This is the chassis of a small classroom robot car; everything else is fixed to it. Datum: centreline, at the front of the upright sensor plate; x across, y rearward, mm.

- Sensor plate: tabs 12 x 3 at (±15.5, 1.5), M4 screw at (0, 1.5). A push on it brings 1,280 N mm.
- M3 points: caster (±22, 27); driver (±36, 56.5), (36, 81.5); battery holder (0, 73), (0, 105); its cover (0, 46.5), (0, 131.5); shield (±30.5, 109), (±30.5, 169); motor brackets (±25.4, 144.5), (±25.4, 160.5).
- M6 switch at (40, 37), panel up to 4 thick.
- Motor plugs, 7.4 x 5, pass at (±18, 177).
- Battery lead tied at the left edge, y 63.
- Tyres start at x = ±55.5, from y 99 to 165.
- The car pivots about (0, 132); stay within 175 of it.
- 50 N down at (0, 98), carried at y 27 and 132.
- Spare M3 places for modules.
- Under 90 g, indoors, 2,000 a year.

One flat plate can carry all these points, so I cut it from 3 mm cast acrylic by laser, with no tooling. It weighs about 67 g.

The body is 100 mm wide, 5.5 mm clear of each tyre. The nose is rounded, so no corner catches a wall as the car pivots; its tip is 146 mm from the pivot.

Rows of 3.2 mm slots take several of the M3 points and leave room for modules. The two longest, 66 mm, lie across the span, so their ends are fully round. At the rear one the lean gives 16.2 N x 60.5 mm over 51 mm³, or 19 MPa nominal; acrylic breaks at about 70.

The sensor plate's push bends the deck at its tab slots. These also end fully round, are 3.15 mm wide for a 3 mm tab, and leave a 5.8 mm web beside the M4 hole.

A small wing on each edge has a 4 x 9 mm window for the lead's tie. The 6 x 9 mm plug windows sit in the tail, behind the loaded span.

The model, in CadQuery:

```python
"""Deck."""

import math
import cadquery as cq

SIDES = (-1, 1)  # right, left
M3_HOLE = 3.2
M4_HOLE = 4.3
AXLE_Y = 132
SHEET = 3  # cast acrylic of deck and face
GEARBOX_X = 33.4  # inner face of each gearbox
DECK_W = 100
DECK_L = 200
NOSE_Y, NOSE_W, NOSE_R, CHEEK_R = -14, 123, 90, 28
CHEEK_END = 18  # degrees past the nose's widest point
WAIST_Y, WAIST_R = 50, 22
WING_Y, WING_L, WING_OUT = 64.5, 19, 4
WING_WINDOW, WING_WINDOW_AT = (4, 9), (46, 63)
TAIL_R = 8
CORNER_R, SLOT_R = 3, 0.6
CASTER_Y, DRIVER_FRONT_Y, HOLDER_SLOT_Y = 27, 56.5, 73
LONG_SLOTS, LONG_SLOT_L = (46.5, 87.5), 66  # y, length
MIDDLE_SLOTS = [(-6.5, 11), (DRIVER_FRONT_Y, 32), (HOLDER_SLOT_Y, 32)]  # y, length
SIDE_SLOTS = [(9, 20, 41), (CASTER_Y, 15, 41), (DRIVER_FRONT_Y, 27, 38), (HOLDER_SLOT_Y, 27, 38), (168, 38, 46), (179, 27, 38)]  # y, from x, to x
PLUG_WINDOW, PLUG_WINDOW_AT = (6, 9), (18, 177)  # lets a motor's plug through, in the tail, which carries no load
TAB_W, TAB_PITCH = 12, 31  # they leave the deck a wide web on each side of the face's screw
TAB_T = SHEET  # set to each sheet's gauged thickness before its decks and faces are cut
TAB_PLAY = 0.15  # more than the laser scatters; tabs and screw share a push on the face
MOUNT_X = -20.5
FOOT_HOLE_X, FOOT_HOLE_PITCH = 8, 16
ANGLE_Y = AXLE_Y - MOUNT_X
ANGLE_SCREWS = [(s * (GEARBOX_X - FOOT_HOLE_X), ANGLE_Y + k * FOOT_HOLE_PITCH / 2) for s in SIDES for k in SIDES]
DRIVER_PITCH = (72, 25)
DRIVER_Y = DRIVER_FRONT_Y + DRIVER_PITCH[1] / 2
DRIVER_HOLES = [(s * DRIVER_PITCH[0] / 2, DRIVER_Y + k * DRIVER_PITCH[1] / 2) for s, k in ((-1, -1), (1, -1), (1, 1), (-1, 1))]
DRIVER_POSTS = DRIVER_HOLES[:3]
SHIELD_PITCH = (61, 60)
SHIELD_Y = 139
SHIELD_POSTS = [(s * SHIELD_PITCH[0] / 2, SHIELD_Y + k * SHIELD_PITCH[1] / 2) for s in SIDES for k in SIDES]
COVER_PITCH = 85
HOLDER_Y = LONG_SLOTS[0] + COVER_PITCH / 2  # as far forward as the caster lets it
HOLDER_HOLES = [(0, s * (HOLDER_Y - HOLDER_SLOT_Y)) for s in SIDES]
SWITCH_AT = (40, 37)
SWITCH_HOLE = 6.2
HOLDER_SCREWS = [(x, HOLDER_Y + y) for x, y in HOLDER_HOLES]
COVER_POSTS = [(0, HOLDER_Y + s * COVER_PITCH / 2) for s in SIDES]


def polar(radius, degrees):
    angle = math.radians(degrees)
    return cq.Vector(radius * math.cos(angle), radius * math.sin(angle))


def window(at, length, width):
    return cq.Workplane("XY").pushPoints([at]).rect(length, width).extrude(SHEET).edges("|Z").fillet(SLOT_R)


side, cheek_x = DECK_W / 2, NOSE_W / 2 - CHEEK_R
blend = math.degrees(math.asin(cheek_x / (NOSE_R - CHEEK_R)))
nose_centre = cq.Vector(0, NOSE_Y + NOSE_R)
cheek_centre = nose_centre + polar(NOSE_R - CHEEK_R, blend - 90)
cheek_end = cheek_centre + polar(CHEEK_R, CHEEK_END)
wing_front, wing_rear, tail = (side, WING_Y - WING_L / 2), (side, WING_Y + WING_L / 2), NOSE_Y + DECK_L
corners = ((cheek_end.x, cheek_end.y), wing_front, wing_rear)

deck = (
    cq.Workplane("XY")
    .moveTo(0, NOSE_Y)
    .threePointArc(nose_centre + polar(NOSE_R, blend / 2 - 90), nose_centre + polar(NOSE_R, blend - 90))
    .threePointArc(cheek_centre + polar(CHEEK_R, (blend - 90 + CHEEK_END) / 2), cheek_end)
    .radiusArc((side, WAIST_Y), WAIST_R)
    .lineTo(*wing_front)
    .threePointArc((side + WING_OUT, WING_Y), wing_rear)
    .lineTo(side, tail)
    .lineTo(0, tail)
    .close()
    .extrude(SHEET)
)
deck = (
    deck.edges("|Z")
    .filter(lambda e: any(math.dist(e.Center().toTuple()[:2], c) < 0.01 for c in corners))
    .fillet(CORNER_R)
)
deck = deck.edges("|Z").edges(">Y").edges(">X").fillet(TAIL_R)

for y, inner, outer in SIDE_SLOTS:
    deck = deck.cut(window(((inner + outer) / 2, y), outer - inner, M3_HOLE))
deck = deck.cut(window(WING_WINDOW_AT, *WING_WINDOW))
deck = deck.cut(window(PLUG_WINDOW_AT, *PLUG_WINDOW))
# takes a tab of the face; a push on the face bends the deck here, so its ends are fully round
deck = deck.cut(
    cq.Workplane("XY")
    .pushPoints([(TAB_PITCH / 2, SHEET / 2)])
    .slot2D(TAB_W + TAB_T + TAB_PLAY, TAB_T + TAB_PLAY)
    .extrude(SHEET)
)
deck = deck.mirror("YZ", union=True)

for y, length in MIDDLE_SLOTS:
    deck = deck.cut(window((0, y), length, M3_HOLE))
# they lie across the span, so their ends are fully round
deck = deck.cut(
    cq.Workplane("XY").pushPoints([(0, y) for y in LONG_SLOTS]).slot2D(LONG_SLOT_L, M3_HOLE).extrude(SHEET)
)
deck = deck.cut(
    cq.Workplane("XY")
    .pushPoints([DRIVER_POSTS[2], HOLDER_SCREWS[1], COVER_POSTS[1], *SHIELD_POSTS, *ANGLE_SCREWS])
    .circle(M3_HOLE / 2)
    .extrude(SHEET)
)
deck = deck.cut(cq.Workplane("XY").pushPoints([(0, SHEET / 2)]).circle(M4_HOLE / 2).extrude(SHEET))
# for the M6 bush of a toggle switch
deck = deck.cut(cq.Workplane("XY").pushPoints([SWITCH_AT]).circle(SWITCH_HOLE / 2).extrude(SHEET))

result = deck
```
